Inside each suspension spring of a small robot hangs a part that keeps the spring's top in place and carries the rubber stop for upward travel. Please design it.

Datum is the underside of the deck, on the part's own axis. An M5 screw comes down through the deck. The rubber stop is 10 mm in diameter and 10 long, with an M4 x 10 stud; its upper face must lie 38.4 mm below the deck.

The spring is 18 mm inside and 59 long at ride height. Its axis lies 1 mm forward of yours. Its lower end swings 3.1 mm back as the wheel rises, and 1 mm forward as it drops; the top stays put. The coils must not rub.

The stop may pass 200 N upward. Indoor use, 2,000 a year.

Only the top of the spring stays still, so the guide may be thick there and must be thin below. I turn it from 6061-T6 bar with a 14 mm collar above and a 10 mm shank for the lower 24 mm. The collar leaves 2 mm a side in the 18 mm spring, or 1 mm on the tight side after the offset. The shank has the stop's own diameter, so no edge stands out between them.

A 45 degree cone joins the two diameters and gives a coil no step to catch on. The overall length of 38.4 mm sets the rubber's height.

Both ends are tapped 12 mm deep, M5 at the deck and M4 for the stud. At the M4 thread 66 mm² remain, so 200 N gives 3 MPa. Clearance sets the diameters here, not strength.

The part in build123d (millimetres):

```python
"""Spring guide. Its collar locates the top of the spring; round its shank the coils have room to swing as the wheel moves.
It stands on z = 0 with the rubber stop's end; the deck's underside, the brief's datum, is at z = 38.4."""

from math import radians, tan
from build123d import *

DOWN = (Align.CENTER, Align.CENTER, Align.MAX)
PITCH = {2: 0.4, 3: 0.5, 4: 0.7, 5: 0.8, 6: 1.0, 10: 1.5}


def slope(angle):
    return tan(radians(angle))


GUIDE_D = 14
GUIDE_L = 38.4
GUIDE_SHANK = (10, 24)
GUIDE_ENDS = ((5, 12, 15), (4, 12, 15))


def tapped(place, d, thread, drilled):
    """A tapped hole that goes in along -z of place, with its core hole and the drill's point."""
    core = (d - PITCH[d]) / 2
    with Locations(place):
        Cylinder(d / 2, thread, align=DOWN, mode=Mode.SUBTRACT)
        Cylinder(core, drilled, align=DOWN, mode=Mode.SUBTRACT)
        with Locations((0, 0, -drilled)):
            Cone(0, core, core / slope(59), align=DOWN, mode=Mode.SUBTRACT)


(shank_d, shank_l), (top, bottom) = GUIDE_SHANK, GUIDE_ENDS
collar, shank = GUIDE_D / 2, shank_d / 2
with BuildPart() as guide:
    with BuildSketch(Plane.XZ):
        Polygon((0, 0), (shank, 0), (shank, shank_l), (collar, shank_l + collar - shank), (collar, GUIDE_L), (0, GUIDE_L), align=None)
    revolve(axis=Axis.Z)
    rims = guide.edges().filter_by(GeomType.CIRCLE).sort_by(Axis.Z)
    chamfer([rims[0], rims[-1]], 0.5)
    tapped(Pos(0, 0, GUIDE_L), *top)
    tapped(Rot(180, 0, 0), *bottom)

result = guide.part
```
